Two joints of a robot arm have a servo on one side and turn on a small ball bearing on the other. This part is the fixed pin inside that bearing.

- It is held for good in an aluminium plate 3 mm thick, in a reamed 5 mm hole. Servo leads pass close behind the plate, so nothing may stand out there.
- Bearing: bore 3 mm, 4 mm wide, inner ring 5 mm outside diameter, with a shield round it, set back 0.3 mm from the ring's faces, that must not be touched. Its near face is nominally 3.1 mm from the plate.
- The bearing must be free to shift by 0.6 mm either way along the pin, so that the servo's shaft gets no end load, but it must not come off.
- The arm is taken apart for service, so the bearing has to slide off again.
- Load: 18 N across the pin at the bearing, swinging slowly through half a turn.

Dry indoor use; 400 a year.

Every feature is round and on one axis, so the pin is turned from stainless 303, which machines freely and doesn't rust. Journal and press seat are cut in one chucking, which keeps them in line.

The seat is 5.04 in a 5 mm hole and 2.9 long, so it ends just inside the 3 mm plate. A 7 mm collar, 1.5 thick, stops against the plate and sets the pin square.

Next comes a 4.4 mm nose that ends 2.5 from the plate, 0.6 short of the bearing. Being smaller than the 5 mm inner ring, it can touch only that and not the shield. The journal is 2.99, a sliding fit in the bore.

A groove for a 2.3 mm retaining clip starts at 7.7, which is 2.5 + 4 + 2 × 0.6, so the bearing floats by 0.6 each way and the clip comes off for service. The clip is 6 mm across and reaches past the inner ring, but it stops against that ring's face, 0.3 clear of the shield.

At the far end of the float the load acts 3.2 from the nose: 18 × 3.2 / 2.6 mm³ = 22 MPa.

CAD program (FreeCAD, mm):

```python
"""Idler stud."""

import FreeCAD as App
import Part
from FreeCAD import Vector

SHEET = 3
WASHER_T = 0.5
HORN_Z = 17.5
SHORT_STANDOFF = 35
LONG_STANDOFF = 60
INNER = (SHORT_STANDOFF + WASHER_T) / 2
DRIVE = INNER + HORN_Z
IDLER = DRIVE - LONG_STANDOFF
BEARING_W = 4
BEARING_FLANGE_T = 0.9
STUD_SEAT_D = 5.04
STUD_SEAT_L = 2.9
STUD_COLLAR_D = 7
STUD_COLLAR_L = 1.5
STUD_NOSE_D = 4.4
STUD_JOURNAL_D, STUD_CHAMFER, STUD_FLOAT, STUD_END = 2.99, 0.3, 0.6, 1.5
GROOVE_D = 2.3
GROOVE_W = 0.65
STUD_SHOULDER = -IDLER - INNER - SHEET - BEARING_FLANGE_T - STUD_FLOAT
GROOVE_Z = STUD_SHOULDER + BEARING_W + 2 * STUD_FLOAT
STUD_L = GROOVE_Z + GROOVE_W + STUD_END

seat = Part.makeCylinder(STUD_SEAT_D / 2, STUD_SEAT_L, Vector(0, 0, -STUD_SEAT_L))
collar = Part.makeCylinder(STUD_COLLAR_D / 2, STUD_COLLAR_L)
nose = Part.makeCylinder(STUD_NOSE_D / 2, STUD_SHOULDER)
journal = Part.makeCylinder(STUD_JOURNAL_D / 2, STUD_L)
stud = seat.multiFuse([collar, nose, journal]).removeSplitter()

rims = [
    e for e in stud.Edges
    if abs(e.CenterOfMass.z + STUD_SEAT_L) < 1e-4 or abs(e.CenterOfMass.z - STUD_L) < 1e-4
]
stud = stud.makeChamfer(STUD_CHAMFER, rims)

groove = Part.makeCylinder(STUD_NOSE_D / 2, GROOVE_W, Vector(0, 0, GROOVE_Z))
groove = groove.cut(Part.makeCylinder(GROOVE_D / 2, GROOVE_W, Vector(0, 0, GROOVE_Z)))
stud = stud.cut(groove).removeSplitter()

result = stud
Part.show(result)
```
